A shelf is needed for the controller of a pupil-built robot. It spans two cheeks and steadies a post from the panel below.

Datum: middle of the shelf's front edge, on its upper face; x to the right, y rearward, in mm.

- Controller, 45 x 38, standing 3 above: M2 screws at (19.3, 35.3), (11.5, 3.7) and (-15.7, 18.9).
- Cheeks: inner faces at x ±25, 2.5 thick, with slots 5.96 long and 2.8 high centred at y 9 and 31.
- The second cheek goes on last. A neighbour's tab, 1.5 proud of the cheek, must find its slot first.
- Post: 6 wide, 2.5 thick, at x 0. It leans 12° from square, rearward as it rises, and its front face meets the upper face at y 31.3.
- Two battery leads, 1.3 thick, rise along the left cheek between y 21 and 27.
- Falls of 0.7 m, indoors. Yearly need: 2,000.

The controller is light, so stiffness is no problem; the work lies in making assembly easy. A flat 50 x 40 mm plate of 2.5 mm MDF, laser cut, fills the space between the cheeks.

Two tabs on each side fit the slots. They stand only 0.5 mm proud of the cheeks, with chamfered corners, so the neighbour's longer tab enters first and guides the cheek. The tabs are 0.04 mm longer than their slots, which takes out rattle.

Because the post leans 12°, it needs 2.5 / cos 12° + 2.5 x tan 12° = 3.09 mm of slot. I add 0.3 mm for variation in the sheet. Across its width the slot is 0.04 mm tight, so the post stands steady.

The three screw holes are 2.2 mm for M2. A notch 3 mm deep and 11 mm long in the left edge, between the tabs, lets the battery leads rise beside the cheek.

CAD program (build123d, mm):

```python
"""Deck, the brief's shelf. Its lower face is at z = 0, so the brief's datum lies at z = 2.5."""

import math
from build123d import *

SHEET = 2.5  # fibreboard of all wooden pieces
PLAY = 0.3  # of the post in its slot, as the sheet varies by 0.2
TIGHT = 0.04  # of a push fit, which only takes out the rattle: the robot's other plates hold the cheeks together
INSIDE = 25  # from the middle to a side plate
M2_HOLE = 2.2
DECK_Y = -11.6
DECK_SLOPE = 12
DECK_L = 40
DECK_TABS, DECK_TAB_L, TAB_PROUD = (9, 31), 6, 0.5
LEAD_NOTCH_Y, LEAD_NOTCH_L, LEAD_NOTCH_W = 21.5, 11, 3  # for the battery leads
BATTERY_PLATE_Y = 19
POST_TAB_W = 6
BOARD_Y = 19.5
BOARD_HOLES = [(19.3, 15.8), (11.5, -15.8), (-15.7, -0.6)]
OUTSIDE = INSIDE + SHEET


def along_deck(y, above):
    """How far from the deck's front edge a plate's face at y passes that level; this y counts from the wheel axle, square to the plate."""
    slope = math.radians(DECK_SLOPE)
    return (y - DECK_Y + above * math.sin(slope)) / math.cos(slope)


def tab_ends(sketch):
    return [v for v in sketch.vertices() if abs(v.X) > OUTSIDE]


post_front, post_rear = along_deck(BATTERY_PLATE_Y, -SHEET), along_deck(BATTERY_PLATE_Y + SHEET, 0)
with BuildPart() as deck:
    with BuildSketch() as outline:
        Rectangle(2 * INSIDE, DECK_L, align=(Align.CENTER, Align.MIN))
        with Locations(*[(0, along) for along in DECK_TABS]):
            Rectangle(2 * (OUTSIDE + TAB_PROUD), DECK_TAB_L)
        chamfer(tab_ends(outline), TAB_PROUD)
        with Locations((-INSIDE, LEAD_NOTCH_Y)):
            RectangleRounded(2 * LEAD_NOTCH_W, LEAD_NOTCH_L, 1, mode=Mode.SUBTRACT)
        with Locations((0, (post_front + post_rear) / 2)):  # the battery plate's post
            Rectangle(POST_TAB_W - TIGHT, post_rear - post_front + PLAY, mode=Mode.SUBTRACT)
        with Locations(*[(x, y + BOARD_Y) for x, y in BOARD_HOLES]):
            Circle(M2_HOLE / 2, mode=Mode.SUBTRACT)
    extrude(amount=SHEET)

result = deck.part
```
